The white torso of our waitress-shaped robot looks plain at the sides. Styling wants a raised blue accent on the right ribs, starting near the breast and sweeping round and up toward the flank.

Keep it between 1,045 and 1,150 mm above the floor. The torso's surface is curved both ways there: half width 107.5 mm at 1,060 high, 116 at 1,110, 127 at 1,170, with its front 26 to 29 mm ahead of the robot's middle. The torso is a painted plastic moulding; please leave it without holes. The right arm passes alongside, its inner face about 158 mm from the centre line.

No load beyond a cleaning cloth, which must not catch on it. One on each robot, 200 a year.

An accent that stands on a doubly curved body has to match it all over, or its edge gapes and catches the cloth. The back therefore copies the torso's surface with 0.1 mm for adhesive, and the front is the same surface 2.5 mm further out. That is enough to throw a shadow line, and it stays well clear of the arm.

The outline is one closed smooth curve without corners, about 120 mm long and 80 mm high, seen from 55 degrees off the front. It is about 30 mm wide from near the breast to its middle, and narrows as it rises to a rounded tip on the flank. The edges are cut along that one viewing direction.

It is bonded on, so the torso needs no holes. Sintered PA12 gives the curved, thin shape without a mould, which 200 pieces a year would not repay. Filling and blue paint give a surface that wipes clean.

The part in build123d (millimetres):

```python
"""Rib trim right."""

import math
from bisect import bisect
from functools import cache
from itertools import accumulate, pairwise
from build123d import *

GLUE = 0.1
TORSO = [(915, 136, -74, 158, 1.85, 2.7, 12), (960, 122, -50.5, 141.5, 1.85, 2.7, 17), (1020, 110, -29.5, 128.5, 1.85, 2.7, 23), (1060, 107.5, -26, 127, 2.1, 2.7, 31),
         (1110, 116, -26, 144, 2.6, 2.7, 48), (1170, 127, -29, 173, 2.9, 3.0, 64), (1228, 139, -30, 192, 2.9, 3.2, 80), (1268, 144, -15, 196, 2.7, 3.1, 88),
         (1302, 142, 14, 191, 2.4, 2.7, 94), (1324, 112, 38, 183, 2.2, 2.3, 103), (1346, 70, 62, 168, 2.0, 2.0, 112), (1366, 43, 76, 156, 2.0, 2.0, 115),
         (1390, 37, 79, 151, 2.0, 2.0, 115), (1415, 36, 80, 150, 2.0, 2.0, 115)]
FLANK, FLANK_TURN, CREASE = [(1040, -10), (1085, 0), (1130, 10), (1228, 14), (1268, 7), (1302, 0), (1340, -10)], 33, 70  # CREASE: the higher, the sharper
TRIM_VIEW, TRIM_THICK = 55, 2.5  # the raised trims on the ribs, seen from this angle off the front
TRIM = [(29, 1084), (52, 1090), (88, 1101), (118, 1121), (140, 1137), (146, 1124), (124, 1090), (94, 1067), (58, 1060), (36, 1068)]


def blend(rows, marks, s):
    """The row at s, on curves that pass through the given rows at their marks and never overshoot them."""
    steps = [b - a for a, b in pairwise(marks)]
    rates = [[(v - u) / h for u, v in zip(a, b)] for (a, b), h in zip(pairwise(rows), steps)]
    slopes = [rates[0], *([2 * p * q / (p + q) if p * q > 0 else 0 for p, q in zip(a, b)] for a, b in pairwise(rates)), rates[-1]]
    k = min(max(bisect(marks, s) - 1, 0), len(steps) - 1)
    t, h = (s - marks[k]) / steps[k], steps[k]
    return [(1 + 2 * t) * (1 - t) ** 2 * a + t * (1 - t) ** 2 * h * p + t * t * (3 - 2 * t) * b + t * t * (t - 1) * h * q
            for a, b, p, q in zip(rows[k], rows[k + 1], slopes[k], slopes[k + 1])]


def even(rows, count, sizes=4):
    """count rows at even steps; the first few numbers of a row measure the step."""
    marks = [0, *accumulate(math.dist(a[:sizes], b[:sizes]) for a, b in pairwise(rows))]
    return [blend(rows, marks, marks[-1] * k / (count - 1)) for k in range(count)]


def oval(turn, full):
    """A point of the unit oval of that fullness."""
    c, s = math.cos(turn), math.sin(turn)
    r = (abs(c) ** full + abs(s) ** full) ** (-1 / full)
    return r * c, r * s


def level_ring(z, half, front, rear, full_front, full_rear, mid, count=32):
    """A level section."""
    turns = [math.pi / 4 + 2 * math.pi * k / count for k in range(count)]
    spots = [oval(t, full_rear if math.sin(t) > 0 else full_front) for t in turns]
    return [Vector(half * c, mid + s * (rear - mid if s > 0 else mid - front), z) for c, s in spots]


def middle(ring):
    return sum(ring, Vector()) / len(ring)


def sunk(rings, depth, closed):
    """The rings moved in by depth, square to their surface; the first and the last stay flat."""
    count, last = len(rings[0]), len(rings) - 1

    def normal(i, k):
        a, b = ((k - 1) % count, (k + 1) % count) if closed else (max(k - 1, 0), min(k + 1, count - 1))
        return (rings[i][b] - rings[i][a]).cross(rings[min(i + 1, last)][k] - rings[max(i - 1, 0)][k]).normalized()

    way = depth * math.copysign(1, normal(last // 2, count // 2).dot(middle(rings[last // 2]) - rings[last // 2][count // 2]))
    out = [[p + normal(i, k) * way for k, p in enumerate(ring)] for i, ring in enumerate(rings)]
    for i in (0, last):
        centre, level = middle(rings[i]), middle(out[i])
        flat = (rings[i][0] - centre).cross(rings[i][count // 4] - centre).normalized()
        out[i] = [p - flat * (p - level).dot(flat) for p in out[i]]
    return out


def hull(rings, depth=0, closed=True, span=0):
    """A smooth solid through the rings, or the one that lies depth inside it. An open ring is shut by a straight line.
    A body with sharp bends is lofted in lengths of span rings."""
    wires = []
    for ring in sunk(rings, depth, closed) if depth else rings:
        if closed:
            step, twice = len(ring) // 4, ring * 2
            way = [(twice[k + 1] - twice[k - 1]) * (2 / 3) - (twice[k + 2] - twice[k - 2]) / 12 for k in range(0, len(ring) + 1, step)]
            wires.append(Wire([Edge.make_spline(twice[q * step:(q + 1) * step + 1], way[q:q + 2], parameters=list(range(step + 1)), scale=False) for q in range(4)]))
        else:
            wires.append(Wire([Edge.make_spline(ring, parameters=list(range(len(ring)))), Edge.make_line(ring[-1], ring[0])]))
    if not span:
        return Solid.make_loft(wires)
    sides = [face for k in range(0, len(wires) - 1, span) for face in Shell.make_loft(wires[k:k + span + 1]).faces()]
    return Solid(Shell([Face(wires[0]), *sides, Face(wires[-1])]))


def torso_ring(row):
    """A level section with its two front corners drawn in to the flanks."""
    ring, centre, way = level_ring(*row, count=64), Vector(0, row[-1], row[0]), Vector(1, 0, 0).rotate(Axis.Z, -FLANK_TURN)
    reach = [max(Vector(abs(p.X), p.Y - centre.Y).dot(way), 0) for p in ring]
    flank = max(reach) - blend(FLANK, [z for z, _ in FLANK], min(max(centre.Z, FLANK[0][0]), FLANK[-1][0]))[1]
    return [centre + (p - centre) * (1 + (r / flank) ** CREASE) ** (-1 / CREASE) for p, r in zip(ring, reach)]


@cache
def torso_body(depth=0):
    return hull([torso_ring(row) for row in even(TORSO, 36)], depth)


TRIM_WAY = Vector(0, -1, 0).rotate(Axis.Z, TRIM_VIEW)


@cache
def make_rib_trim_left():
    with BuildPart() as trim:
        with BuildSketch(Plane((0, 0, 0), TRIM_WAY.rotate(Axis.Z, 90), TRIM_WAY)):
            with BuildLine():
                Spline(*TRIM, periodic=True)
            make_face()
        extrude(amount=160)
        add(torso_body(-TRIM_THICK), mode=Mode.INTERSECT)
        add(torso_body(-GLUE), mode=Mode.SUBTRACT)
    return trim.part


part = make_rib_trim_left()

with BuildPart() as piece:
    add(part.mirror(Plane.YZ))

result = piece.part
```
